At the front of a robot's brush housing hangs a rubber curtain that lets litter in and keeps spray from flying out. Something has to clamp its upper edge evenly against the housing. Heights are from the line of the fixing nuts.

- Housing: a flat stainless front wall with six M4 nuts, at 33, 99 and 165 mm each side of the middle. Its lower edge is 10 mm below the line, and nothing rigid may hang lower.
- Curtain: 360 mm wide, 1.5 thick, upper edge 8 mm above the line, with matching holes.
- A caster's tyre swings to within 9 mm of the housing's front wall; curtain, clamp and screw heads must stay inside that.
- Constantly wet with detergent, and touched by hands that clear the brushes.
- Yearly need: 2,000.

Screws alone would hold the rubber at six points and let it gape between them, so a strip spreads their force over the whole 360 mm. Detergent and bare edges call for stainless: 304, laser-cut from 2 mm sheet, then brushed and passivated.

It stays flat. Curtain 1.5, strip 2 and button head 2.2 add up to 5.7 mm of the 9 available; a folded stiffener facing forward would use up the rest.

The strip is 16 mm high, centred on the screws. It ends level with the curtain's upper edge and 2 mm above the housing's lower edge, so the litter's way in stays open. The holes are 4.8 mm, with 5.6 mm of metal above and below. Corners have a 3 mm radius, and the outline is chamfered 0.3 mm on both faces because hands reach past it.

CAD program (build123d, mm):

```python
"""Curtain strip. It lies flat; y is the height over the floor with the brushes raised, and the line of the fixing nuts is at y = 82."""

import math
from build123d import *

SHEET_T = 2
EDGE_BREAK = 0.3  # on cut edges that a hand meets
ROLLER_HALF = 180
CURTAIN_SCREW_Z, CURTAIN_SCREWS_Y, CURTAIN_HOLE_D, CURTAIN_STRIP_WIDE = 82, range(-165, 166, 66), 4.8, 16
X, Y, Z = Vector(1, 0, 0), Vector(0, 1, 0), Vector(0, 0, 1)


def tan(degrees):
    return math.tan(math.radians(degrees))


def facing(at, way):
    """The place at a point whose z axis points that way."""
    way = Vector(way).normalized()
    return Plane(Vector(at), x_dir=X if abs(way.X) < 1e-6 else Y if abs(way.Y) < 1e-6 else Z, z_dir=way).location


def rod(at, way, d, length, draft=0):
    """A round bar from a point; with draft it widens on its way."""
    plane = Plane(facing(at, way))
    return Solid.make_cone(d / 2, d / 2 + length * tan(draft), length, plane) if draft else Solid.make_cylinder(d / 2, length, plane)


def drill(points, way, d, depth):
    """Takes holes out of the piece that is being built, each from a point along a way."""
    add([rod(at, way, d, depth) for at in points], mode=Mode.SUBTRACT)


def at_z(spots, z):
    return [(x, y, z) for x, y in spots]


CURTAIN_HOLES = [(y, CURTAIN_SCREW_Z) for y in CURTAIN_SCREWS_Y]


def curtain_strip_as_cut():
    with BuildPart() as strip:
        with BuildSketch(), Locations((0, CURTAIN_SCREW_Z)):
            RectangleRounded(2 * ROLLER_HALF, CURTAIN_STRIP_WIDE, 3)
        extrude(amount=SHEET_T)
        drill(at_z(CURTAIN_HOLES, 0), Z, CURTAIN_HOLE_D, SHEET_T)
    return strip.part


with BuildPart() as strip:
    add(curtain_strip_as_cut())
    chamfer([edge for face in strip.faces().filter_by(Axis.Z) for edge in face.outer_wire().edges()], EDGE_BREAK)

result = strip.part
```
